- Feet and lifting points of a 67 kg vacuum pump: four stand under its floor plate, four on its top plate.
- Datum: the plate's outer surface and the boss axis. The plate is 5 mm 304L with vacuum behind it, so it must not be pierced.
- Nearest plate edge: 11.5 mm from the axis, with a weld seam along it.
- Outer end: takes an M8 frame screw below, or an M8 eyebolt to DIN 580 above, with a 13 mm shank that must seat fully.
- An earth terminal hangs 15 mm below the floor plate and must clear the frame.
- Worst load: two eyebolts carry the whole pump, 330 N each.
- Bakes to 400 °C in air.
- Yearly need: 1,600.

With the plate closed to screws, the thread must lie wholly in a piece welded on top. I turn it from 304L bar, which welds to the plate without a change of metal.

Height is 17 mm. That clears the earth terminal by 2 mm and leaves room for 15 mm of M8 thread, so the eyebolt's 13 mm shank seats. The 6.8 mm core hole runs right through, and the plate closes its lower end. Tapping waits until after welding, because the heat would distort a finished thread.

The body is 14 mm across. Around the thread that leaves 104 mm², which carries 330 N at about 3 MPa, so the thread sets the diameter rather than the load. The eyebolt's 20 mm collar overhangs it, so a slanted lift is to be tested. At the foot, a tapered lip widens to 17 mm over 2 mm of height. It melts into the fillet and serves as filler. Its edge stays 3 mm inside the plate's edge. A 0.5 mm chamfer breaks the outer rim.

CAD program (build123d, mm):

```python
"""Boss."""

from build123d import *

BOSS_D = 14
BOSS_H = 17
BOSS_LIP_D, BOSS_LIP_H = 17, 2  # a lip at the foot, which is fused into the fillet
BOSS_TAP = 15  # an M8 eyebolt, DIN 580, seats with its shank of 13
M3 = 3
M4 = 4
M5 = 5
M8 = 8
CORE = {M3: 2.5, M4: 3.3, M5: 4.2, M8: 6.8}
EDGE = 0.5


def tube(d, bore, length):
    with BuildPart() as part:
        with BuildSketch():
            Circle(d / 2)
            if bore:
                Circle(bore / 2, mode=Mode.SUBTRACT)
        extrude(amount=length)
    return part.part


def turned(*profile):
    """A solid about z from its corners: (diameter, height) or (diameter, height, radius)."""
    with BuildPart() as part:
        with BuildSketch(Plane.XZ) as section:
            Polygon(*[(d / 2, z) for d, z, *_ in profile], align=None)
            for d, z, r in [corner for corner in profile if len(corner) == 3]:
                fillet(section.vertices().sort_by_distance((d / 2, z))[0], r)
        revolve(axis=Axis.Z)
    return part.part


def post(d, height, thread, tap_depth):
    with BuildPart() as part:
        add(tube(d, CORE[thread], height))
        chamfer(part.faces().sort_by(Axis.Z)[-1].outer_wire().edges(), EDGE)
        with Locations((0, 0, height)):
            Hole(thread / 2, tap_depth)
    return part.part


with BuildPart() as part:
    add(post(BOSS_D, BOSS_H, M8, BOSS_TAP))
    add(turned((BOSS_D, 0), (BOSS_LIP_D, 0), (BOSS_LIP_D, EDGE), (BOSS_D, BOSS_LIP_H)))

result = part.part
```
